- Carries the small shaft that brings the drive from a pair of mitre gears to the last reducer of a robot's wrist.
- Datum: the point where the two gear axes cross; distances run forward along the shaft.
- Two ball bearings, 8 × 19 × 6 mm, have their outer faces at 25 and 58 mm.
- The aluminium wrist body has a 30 mm bore up to 54 mm, where it steps out to 48 mm. The step has three M3 threads on a 38 mm circle, one at the top.
- The mitre gear, 26.4 mm across, sits on the shaft's rear end.
- The reducer's case begins at 66 mm.
- Load: 90 N at the gear's teeth, about 11 mm from the datum, at up to 4,200 rpm.
- Greased. 300 a year.

Shaft, bearings and gear are too small to fit deep inside the wrist. With a separate sleeve they are built on the bench and slid in from the front as one cartridge. The 26.4 mm gear passes through the 30 mm bore ahead of it.

The bearings sit at the sleeve's two ends, 27 mm between centres, because the gear overhangs. The nearer one then carries 90 × (27 + 17) / 27 = about 150 N.

Each end has a 6 mm deep seat for an outer ring, a light press at 18.99 mm. A 16 mm bore between them leaves a 1.5 mm shoulder that sets each ring's depth.

C45 keeps the seats true through pressing, and the piece is turned and drilled. A flange 45 mm across and 4 mm thick rests on the body's step. Its three screw heads stand 3 mm proud, well short of the reducer.

The part in OpenSCAD (millimetres):

```openscad
// J6 sleeve. z = 0 is its rear end, 25 mm ahead of the point where the gear axes cross; z runs forward along the shaft, y up.

$fn = 96;

CLEARANCE = 3.4;  // M3
LEAD_IN = 0.5;
SHOULDER_LEAD_IN = 0.3;
eps = 0.5;

SEAT_PRESS = 0.02;
BEARING_698 = [8, 19, 6];  // bore, outside diameter, width
CARTRIDGE = [25, 58];
CARTRIDGE_L = CARTRIDGE[1] - CARTRIDGE[0];
CARTRIDGE_SEAT = BEARING_698[1] - SEAT_PRESS / 2;
CARTRIDGE_BORE = 16;

SLEEVE_D = 29.98;
FLANGE_D = 45;
FLANGE_T = 4;
SLEEVE_PCD = 38;
SLEEVE_HOLES = 3;

// The lines (radius, z) of the outside and the bore, with a lead-in on each standing corner.
module turned() {
    body = SLEEVE_D / 2;
    flange = FLANGE_D / 2;
    flange_z = CARTRIDGE_L - FLANGE_T;
    outside = [
        [body - LEAD_IN, 0],
        [body, LEAD_IN],
        [body, flange_z],
        [flange - LEAD_IN, flange_z],
        [flange, flange_z + LEAD_IN],
        [flange, CARTRIDGE_L - LEAD_IN],
        [flange - LEAD_IN, CARTRIDGE_L]
    ];

    seat = CARTRIDGE_SEAT / 2;
    bore = CARTRIDGE_BORE / 2;
    rear = BEARING_698[2];
    front = CARTRIDGE_L - BEARING_698[2];
    inside = [
        [seat + LEAD_IN, CARTRIDGE_L],
        [seat, CARTRIDGE_L - LEAD_IN],
        [seat, front],
        [bore + SHOULDER_LEAD_IN, front],
        [bore, front - SHOULDER_LEAD_IN],
        [bore, rear + SHOULDER_LEAD_IN],
        [bore + SHOULDER_LEAD_IN, rear],
        [seat, rear],
        [seat, LEAD_IN],
        [seat + LEAD_IN, 0]
    ];

    rotate_extrude()
        polygon(concat(outside, inside));
}

module sleeve_holes() {
    for (k = [0 : SLEEVE_HOLES - 1])
        rotate([0, 0, 90 + k * 360 / SLEEVE_HOLES])
            translate([SLEEVE_PCD / 2, 0, CARTRIDGE_L - FLANGE_T - eps])
                cylinder(d = CLEARANCE, h = FLANGE_T + 2 * eps);
}

difference() {
    turned();
    sleeve_holes();
}
```
